One toothed ring serves both planetary stages of a toy gearmotor and also holds its motor; 30,000 are needed a year. Take the motor's front face as zero. Acetal planets of 18 teeth, module 0.4, pressure angle 20 degrees, profile shift -0.25, circle at 6 mm radius. One set runs from 1.7 to 4.5 mm and the other from 6.2 to 9.0 mm. Jaws of the front cover stop and centre the ring at 9.1 mm, on an outside diameter of 21.2 mm. The motor has a boss 6.1 mm across and 1.6 mm high, and flats 15.1 mm apart behind its face. The case round it has flats 21.5 mm apart inside and round sides of 14.75 mm radius. At stall the output gives 0.15 N m, and the ring takes nearly all of it as reaction. Greased.

Both sets of planets have the same teeth and orbit, so a single row of 48 inner teeth, 7.5 mm long, serves them. A sun of 12 teeth fits between the planets, and each stage gives 1 + 48 / 12 = 5:1. I use nylon, since the planets are acetal and like plastics wear each other faster.

The piece is a cup. Its 1.6 mm floor is as thick as the motor's boss is high, and a hole in it centres the boss. Two jaws behind the floor lie on the motor's flats and keep the can from turning.

The floor spreads into a flange. Only its two flats, 21.46 mm apart, touch the case and pass the torque on. The round sides stay 0.2 mm clear, so they can't push the ring off centre.

The toothed wall is 21.4 mm across at its foot and about 0.7 mm thick behind the teeth. The core forms the teeth, and the gate lies on a flat of the flange.

CAD program (build123d, mm):

```python
"""Ring gear. A cup with inner teeth for both stages; its flange keys it in the case, and its floor carries the motor.

z = 0 is the gearmotor's front face. The motor's own front face lies at z = -19.3, and the planets are on its +z side.
"""

from math import acos, cos, degrees, pi, radians, sin, tan
from build123d import *

U = 8  # the toy's grid pitch; here also the width of the cut for the gate's flat
THICK = 7.8  # the toy's beams, thinner than the pitch by PLAY
PLAY = U - THICK
DRAFT = 0.6
GATE_SUNK = 0.6
SHIFT = 0.25
PRESSURE_ANGLE = 20
MOTOR_LONG = 55.8
MOTOR_WIDE = 23.8
MOTOR_HIGH = 31.8
SUN = 12
PLANET = 18
FINE = 0.4
FINE_BACKLASH = 0.06
RING = SUN + 2 * PLANET
PLANET_WIDE = 2.8
CARRIER_THICK = 1.4
END_PLAY = 0.15
STAGE_2 = -13.1  # rear face of the second planets
STAGE_1 = STAGE_2 - CARRIER_THICK - PLANET_WIDE - 2 * END_PLAY
RING_OUT, RING_FLOOR, RING_INSET = 21.4, 1.6, 1.17
RING_GATE_Y = MOTOR_HIGH / 2 - RING_INSET - GATE_SUNK
RING_FRONT = STAGE_2 + PLANET_WIDE + 0.1
CAN_Z = STAGE_1 - 0.1 - RING_FLOOR
CAN_FLATS = 15.1
CAN_BOSS = 6.1
DOWN = (Align.CENTER, Align.CENTER, Align.MAX)


def polar(r, angle):
    return r * cos(radians(angle)), r * sin(radians(angle))


def turned(*points):
    """A solid of revolution about z, from (r, z) corners."""
    with BuildPart() as solid:
        with BuildSketch(Plane.XZ):
            Polygon(*points, align=None)
        revolve(axis=Axis.Z)
    return solid.part


def teeth(module, count, shift, backlash, tip=1.0, root=1.25):
    """The outline of an involute gear, with a tooth on +x."""
    angle, pitch_r = radians(PRESSURE_ANGLE), module * count / 2
    base_r, tip_r, root_r = pitch_r * cos(angle), pitch_r + module * (tip + shift), pitch_r - module * (root - shift)
    low_r = max(base_r, root_r)

    def half(r):
        roll = acos(min(base_r / r, 1))
        return degrees((pi / 2 + 2 * shift * tan(angle) - backlash / module) / count + tan(angle) - angle - tan(roll) + roll)

    flank, step = (low_r, 0.6 * low_r + 0.4 * tip_r, tip_r), 360 / count
    with BuildLine() as tooth:
        for side in (-1, 1):
            ThreePointArc(*[polar(r, side * half(r)) for r in flank])
            if root_r < low_r:
                Line(polar(root_r, side * half(low_r)), polar(low_r, side * half(low_r)))
        Line(polar(tip_r, -half(tip_r)), polar(tip_r, half(tip_r)))
        Line(polar(root_r, half(low_r)), polar(root_r, step - half(low_r)))
    with BuildSketch() as outline:
        make_face([edge.rotate(Axis.Z, k * step) for k in range(count) for edge in tooth.edges()])
    return outline.sketch


def motor_section(inset=0.0):
    """A circle with two flats, so much inside the case's outline at its mouth."""
    with BuildSketch() as section:
        Circle(MOTOR_HIGH / 2 - inset)
        Rectangle(MOTOR_WIDE - 2 * inset, MOTOR_HIGH + 1, mode=Mode.INTERSECT)
        fillet([v for v in section.vertices() if abs(v.Y) > 1 and abs(v.X) > 1], 4 - inset)
    return section.sketch


floor = CAN_Z + RING_FLOOR
with BuildPart() as ring:
    with BuildSketch(Plane.XY.offset(CAN_Z)):
        add(motor_section(RING_INSET))
        Circle(MOTOR_HIGH / 2 - RING_INSET - PLAY, mode=Mode.INTERSECT)  # only the flats touch the case
        with Locations((0, RING_GATE_Y)):  # a flat for the gate
            Rectangle(U, 1, align=(Align.CENTER, Align.MIN), mode=Mode.SUBTRACT)
    extrude(amount=RING_FLOOR, taper=DRAFT)
    add(turned((0, floor), (RING_OUT / 2, floor), (RING_OUT / 2 - 0.09, RING_FRONT), (0, RING_FRONT)))
    extrude(Pos(0, 0, floor) * teeth(FINE, RING, -SHIFT, -FINE_BACKLASH, tip=1.25, root=0.75), RING_FRONT - floor, mode=Mode.SUBTRACT)
    with Locations(*[(s * (CAN_FLATS / 2 + 0.65), 0, CAN_Z) for s in (1, -1)]):
        Box(1.2, 8, 3, align=DOWN)  # jaws on the can's flats
    Cylinder(CAN_BOSS / 2 + 0.05, 2 * MOTOR_LONG, mode=Mode.SUBTRACT)

result = ring.part
```
